Please design the start button for a toy-like robot's chest. The datum is the tip of the switch plunger behind it; distances run forward from there.

The plunger is 7 mm across and moves 0.5 mm. The button slides in an upright oval guide whose rear end lies 2 mm forward. There the hole's half axes are 12.66 mm across and 14.36 mm up, and it narrows forward by 1° a side. The chest's face lies 11 mm forward on the axis and leans back 15° toward the top.

The button goes in from behind and must not fall out in front. It must not rest on the switch. A thumb may push with 30 N, all of which ends in the plunger. Indoor use, 10,000 a year.

A hollow ABS cap, injection moulded with 1.6 mm walls, does this in one piece.

Its sides lean by the guide's own 1°, which is also the mould's draft, and leave 0.23 mm all round. The face is a dome of 42 mm radius, tilted 15° like the chest. It stands about 3.5 mm proud, so it can be pressed home and still be felt.

Behind the guide sits a flange 1.5 mm thick, with half axes of 13.9 and 15.6 mm. It overlaps the hole by about 1.2 mm and stops the button from coming out.

A central stem ends 0.5 mm short of the plunger. With the switch's own travel, the stroke is 1 mm. The stem is 2.6 mm across at its tip: 30 N / 5.3 mm² = 5.7 MPa.

The part in build123d (millimetres):

```python
"""Chest button, at rest. The tip of the switch plunger lies at y = -49 on the button's axis; forward is -y and up is +z."""

import math
from build123d import *

X = Vector(1, 0, 0)
Y = Vector(0, 1, 0)
GAP = 0.2
DRAFT = 1.0
RIB_DRAFT = 0.6
BUTTON_OVAL = (12.3, 14)
BUTTON_TOP, BUTTON_DOME, BUTTON_TILT = -63.5, 42, 15
BUTTON_FLANGE_Y, BUTTON_PLAY = -51, 0.5  # the stem stands this far off its switch
BOARD_Y = -41.7
TACT_HIGH = 7.3
BUTTON_STEM_Y = BOARD_Y - TACT_HIGH - BUTTON_PLAY


def tan(degrees):
    return math.tan(math.radians(degrees))


def peg(start, way, length, d, draft=RIB_DRAFT):
    """A round post or cored hole, d across at its start, that widens along way by its draft."""
    plane = Plane(origin=start, z_dir=way)
    return Solid.make_cone(d / 2, d / 2 + length * tan(draft), length, plane) if draft else Solid.make_cylinder(d / 2, length, plane)


def ball(centre, r):
    return Solid.make_sphere(r, Plane(origin=centre, z_dir=X), -90, 90)


def oval_prism(half_axes, z, ys, draft=0.0):
    """An upright oval that widens from the first y to the second by its draft."""
    with BuildPart() as prism:
        for y in ys if draft else [max(ys)]:
            with BuildSketch(Plane.XZ.offset(-y)), Locations((0, z)):
                Ellipse(*(a + abs(y - ys[0]) * tan(draft) for a in half_axes))
        if draft:
            loft()
        else:
            extrude(amount=max(ys) - min(ys))
    return prism.part


def button_cap(inset, back):
    centre = Vector(0, BUTTON_TOP, 0) + Y.rotate(Axis.X, -BUTTON_TILT) * BUTTON_DOME
    with BuildPart() as cap:
        add(oval_prism([a - inset - GAP for a in BUTTON_OVAL], 0, (-70, back), DRAFT))
        add(ball(centre, BUTTON_DOME - inset), mode=Mode.INTERSECT)
    return cap.part


with BuildPart() as room:
    add(button_cap(1.6, -45))
    add(peg((0, BUTTON_STEM_Y, 0), -Y, 20, 2.6), mode=Mode.SUBTRACT)
with BuildPart() as button:
    add(button_cap(0, BUTTON_FLANGE_Y))
    add(oval_prism([a + 1.6 for a in BUTTON_OVAL], 0, (BUTTON_FLANGE_Y, BUTTON_FLANGE_Y + 1.5)))
    add(peg((0, BUTTON_STEM_Y, 0), -Y, 2, 2.6))
    add(room.part, mode=Mode.SUBTRACT)

result = button.part
```
